Under a pool robot's nose, a two-part support carries two brush rollers with a motor in each. This is the left part; it meets its twin at x 0. Brush axis: y -212, z 43.
- Motor: rear end at x 22, four M3 on a 24 circle, each with a bonded sealing washer 7.5 across and 1 thick under its head; peak torque 2.9 N m.
- Motor's watertight cup: mouth at x 14.5, seat 40.8 across for an O-ring of 2 mm cord.
- Roller bearing 40 x 52 x 7 at x 7 to 14; 40 N when the robot is set down on its brush.
- Chassis: slot 5.85 to each side of x 0; floor underside z 14, with holes for 3.5 mm screws at (18, -149) and (18, -137); a curved wall 48 from the brush axis, with a socket at y -203, 10.4 long, 3.2 to this side, up to z 97.5.
- The 4.5 mm motor lead runs unseen to a floor hole at y -141. No water may follow it into the motor.
- 30,000 a year, always wet.

The support locates a bearing, a seal and a motor on one axis, so it needs a stiff plastic that hardly swells: PBT with 30 % glass, moulded.

From the centre outward come a disc of 58 mm, the 40 mm journal for the bearing, and a spigot of 37.8. Inside the cup's 40.8 seat the spigot leaves 1.5 mm for the 2 mm cord, a squeeze of a quarter. The motor is screwed to the spigot's end wall. Water stands behind that wall, so the sealing washers under the screw heads must close its four 3.2 mm holes.

An arm 5.5 thick runs back through the slot to a foot under the floor. With the foot's screws about 69 mm from the axis, 2.9 N m puts some 42 N on them. A tongue in the curved wall's socket holds the top. Between them a 3 mm web ends 0.3 short of that wall, so a knock on the brush goes into the chassis.

Disc and arm are hollow toward the twin, and the lead lies in there. It leaves the motor through a 10 mm well that is filled with resin, which keeps the water out.

The part in build123d (millimetres):

```python
"""Left brush support."""

from functools import cache
from math import acos, atan2, copysign, cos, degrees, hypot, radians, sin, tan
from build123d import *

WALL = 3
DRAFT = 1
S35 = (2.8, 3.9, 7.5)
BRUSH_Y, BRUSH_Z = -212, 43
BRUSH_R = BRUSH_Z  # the fins end on the floor, level with the tracks, and sweep it
FLOOR_Z = 14
BAFFLE_R = BRUSH_R + 5
FOOT_SCREWS = [(18, -149), (18, -137)]
TONGUE_Y, TONGUE_W, TONGUE_TOP = BRUSH_Y + 9, 10, 97  # of the brush supports, in the baffle
EDGE = 0.5
SLEEVE_FROM = 7
SUPPORT_T, SUPPORT_R, CUP_FROM, MOTOR_FACE = 5.5, 29, 14, 106
MOTOR_L = 84
REAR_CIRCLE = 24
MOTOR_REAR, SPIGOT_R, WELL_FROM, WELL_D = MOTOR_FACE - MOTOR_L, 18.9, 12, 10  # the cup's seal, and the well in which the lead is potted
ARM_END, FOOT_T = -146, 4
ROLLER_JOURNAL = 40


def slope(angle):
    return tan(radians(angle))


def polar(r, angle):
    return r * cos(radians(angle)), r * sin(radians(angle))


def rect(x0, x1, y0, y1, r=0):
    return [(x0, y0, r), (x1, y0, r), (x1, y1, r), (x0, y1, r)]


def outline(corners, inset=0, z=0):
    """A closed line through corners (x, y, radius), drawn inset further in, at height z."""
    points = [Vector(c[0], c[1], z) for c in corners]
    hand = copysign(1, sum(a.cross(b).Z for a, b in zip(points, points[1:] + points[:1])))
    turns = []
    for k, p in enumerate(points):
        a, b = (p - points[k - 1]).normalized(), (points[(k + 1) % len(points)] - p).normalized()
        na, nb = (Vector(-v.Y, v.X) * hand for v in (a, b))
        p = p + (na + nb) * (inset / (1 + na.dot(nb)))
        r = corners[k][2] if len(corners[k]) > 2 else 0
        if r:
            r, half = max(r - inset * copysign(1, a.cross(b).Z * hand), 0.3), acos(a.dot(b)) / 2
            turns.append((p - a * r * tan(half), p + (b - a).normalized() * r * (1 / cos(half) - 1), p + b * r * tan(half)))
        else:
            turns.append((p,))
    edges = []
    for turn, following in zip(turns, turns[1:] + turns[:1]):
        edges += [Edge.make_three_point_arc(*turn)] if len(turn) == 3 else []
        edges.append(Edge.make_line(turn[-1], following[0]))
    return Wire(edges)


def prism(corners, z0, z1, draft=0, inset=0, on=Plane.XY):
    """The outline at z0, drawn to z1; it narrows by the draft on its way."""
    if not draft:
        return on * Solid.extrude(Face(outline(corners, inset, z0)), (0, 0, z1 - z0))
    return on * Solid.make_loft([outline(corners, inset, z0), outline(corners, inset + abs(z1 - z0) * slope(draft), z1)], ruled=True)


def block(x0, x1, y0, y1, z0, z1):
    return prism(rect(x0, x1, y0, y1), z0, z1)


def rod(at, z0, z1, d, draft=0, on=Plane.XY):
    """A round post from z0 to z1, d across at z1, thicker toward z0 by the draft."""
    plane, length = Plane((*at, z0), z_dir=(0, 0, z1 - z0)), abs(z1 - z0)
    return on * (Solid.make_cone(d / 2 + length * slope(draft), d / 2, length, plane) if draft else Solid.make_cylinder(d / 2, length, plane))


def turned(profile, at=(0, 0), on=Plane.XY):
    """A profile (r, z, radius) turned about an upright axis."""
    return on * Pos(*at) * Solid.revolve(Plane.XZ * Face(outline(profile)), 360, Axis.Z)


def spots(count, at, start=0):
    return [polar(hypot(*at), degrees(atan2(at[1], at[0])) + start + k * 360 / count) for k in range(count)]


def motor_screws(circle):
    return spots(4, (circle / 2, 0), 45)


def arm_outline(inset):
    """The support's arm, from its disc to its foot."""
    low = FLOOR_Z - FOOT_T + 1.4 * inset
    return [(BRUSH_Y + 18, BRUSH_Z + 7 - inset), (ARM_END, 38 - inset), (ARM_END, low), (-160, low), (BRUSH_Y + 18, BRUSH_Z - 20 + 1.1 * inset)]


@cache
def make_brush_support():
    """The left half, as on the robot: it caps the motor cup, carries the motor and the roller's bearing, and hides the motor's lead."""
    on, axis, low, journal, end = Plane.YZ, (BRUSH_Y, BRUSH_Z), FLOOR_Z - FOOT_T, ROLLER_JOURNAL / 2, MOTOR_REAR
    with BuildPart() as part:
        add([rod(axis, 0, SUPPORT_T, 2 * SUPPORT_R, DRAFT, on), prism(arm_outline(0), 0, SUPPORT_T, DRAFT, on=on)])
        # A web takes a knock on the brush to the baffle
        web = [(BRUSH_Y + y, BRUSH_Z + z) for y, z in (polar(20, 40), polar(70, 30), polar(70, 87), polar(20, 87))]
        y0, y1, top = TONGUE_Y - TONGUE_W / 2, TONGUE_Y + TONGUE_W / 2, TONGUE_TOP
        tongue = [(y0, top - 14), (y1, top - 14), (y1, top - 1.5), (y1 - 1, top), (y0 + 1, top), (y0, top - 1.5)]
        add([prism(web, 0, WALL, DRAFT, on=on) & rod(axis, WALL, 0, 2 * BAFFLE_R - 0.6, -DRAFT, on), prism(tongue, 0, WALL, DRAFT, on=on)])
        # Journal, spigot for the cup's O-ring, and foot
        add(turned([(0, SUPPORT_T), (21.6, SUPPORT_T), (21.5, SLEEVE_FROM), (journal, SLEEVE_FROM), (journal - 0.07, CUP_FROM - EDGE), (journal - 0.4, CUP_FROM),
                    (SPIGOT_R + 0.02, CUP_FROM), (SPIGOT_R - 0.05, end - 1), (SPIGOT_R - 0.6, end), (0, end)], axis, on))
        add(prism(rect(0, 24, -156, -131), low, FLOOR_Z) & prism(rect(-156, -131, 0, 30), 0, 24, DRAFT, on=on))
        # Hollow, with the potting well in its middle
        r, hollow = WELL_D / 2, rod(axis, 0, 3, 2 * SUPPORT_R - 5, DRAFT, on) + prism(arm_outline(WALL), 0, 3, DRAFT, on=on)
        add([hollow.fillet(1, hollow.faces().sort_by(Axis.X)[-1].edges().sort_by(Axis.Y)[:-1]), block(0, 3, ARM_END - 1, ARM_END + 1, FLOOR_Z + 0.4, 34.8),
             turned([(0, 0), (17.2, 0), (17.05, 11), (16.25, 12.5), (16.15, end - WALL), (r + 2, end - WALL), (r + 1.9, WELL_FROM), (r + 0.1, WELL_FROM), (r, end - 1.5), (2.3, end - 1.5), (2.3, end), (0, end)], axis, on),
             *(rod((BRUSH_Y + y, BRUSH_Z + z), end - WALL, end, 3.2, on=on) for y, z in motor_screws(REAR_CIRCLE)), *(rod(at, low, FLOOR_Z, S35[1]) for at in FOOT_SCREWS)], mode=Mode.SUBTRACT)
    return part.part


result = make_brush_support()
```
